A strain wave gear's thin steel cup is screwed to its output hub through a boss in the cup's floor. Something has to spread the load of the screw heads over that boss.

- Boss: Ø40 outside, Ø20 bore.
- Screws: eight M6 cap screws on Ø30, first at 22.5°, heads Ø10 and 6 high.
- Four Ø4 spring pins on Ø34, first at 0°, end 1 mm below the boss face and must not creep out.
- A Ø19 cable tube passes through the middle and turns with the cup.
- A seal sits 8.5 mm above the boss face; keep washer and heads within 8 mm.
- The joint carries 200 N m at its peak, in grease.
- Needed: 1,500 a year.

Eight separate washers don't fit. Neighbouring screws are 30 × sin 22.5° = 11.5 mm apart, and an ordinary M6 washer is 12 mm wide. One common washer solves that, can't be left out under a single screw, and covers the four pins so that they stay in.

It is a flat ring, laser cut from 1.52 mm sheet. With the heads it stands 7.5 mm high, inside the 8 allowed. The outside is Ø42, so the heads, which reach Ø40, bear fully. The Ø19.6 bore clears the cable tube by 0.3 mm all round, and the heads' inner edge, at Ø20, still lies on metal. The holes are Ø6.6.

Stainless 304 needs no plating that could flake into the gear's grease.

The part in CadQuery (millimetres):

```python
"""Large boss washer, drawn at its place in the arm's base joint: z is the joint's axis, the boss face lies at z = 126.5, and the screw heads are above."""

import cadquery as cq

BASE_HEIGHT = 109  # floor to the first ring
CLEAR = {2.5: 2.9, 3: 3.4, 4: 4.5, 6: 6.6, 8: 9, 10: 11}


class LARGE:
    """Base, shoulder and elbow joints."""
    cup_z, boss_d, boss_t, boss_pcd, boss_screw = 11.5, 40, 6, 30, (6, 16)  # strain wave set 25
    tube_d = 19


BOSS_WASHER_T = 1.52


def boss_washer(s):
    """Spreads the screws' load over the flexspline's boss."""
    return (
        cq.Workplane("XY", origin=(0, 0, BASE_HEIGHT + s.cup_z + s.boss_t))
        .circle(s.boss_d / 2 + 1)
        .circle(s.tube_d / 2 + 0.3)
        .polarArray(s.boss_pcd / 2, 22.5, 360, 8)
        .circle(CLEAR[s.boss_screw[0]] / 2)
        .extrude(BOSS_WASHER_T)
    )


result = boss_washer(LARGE)
```
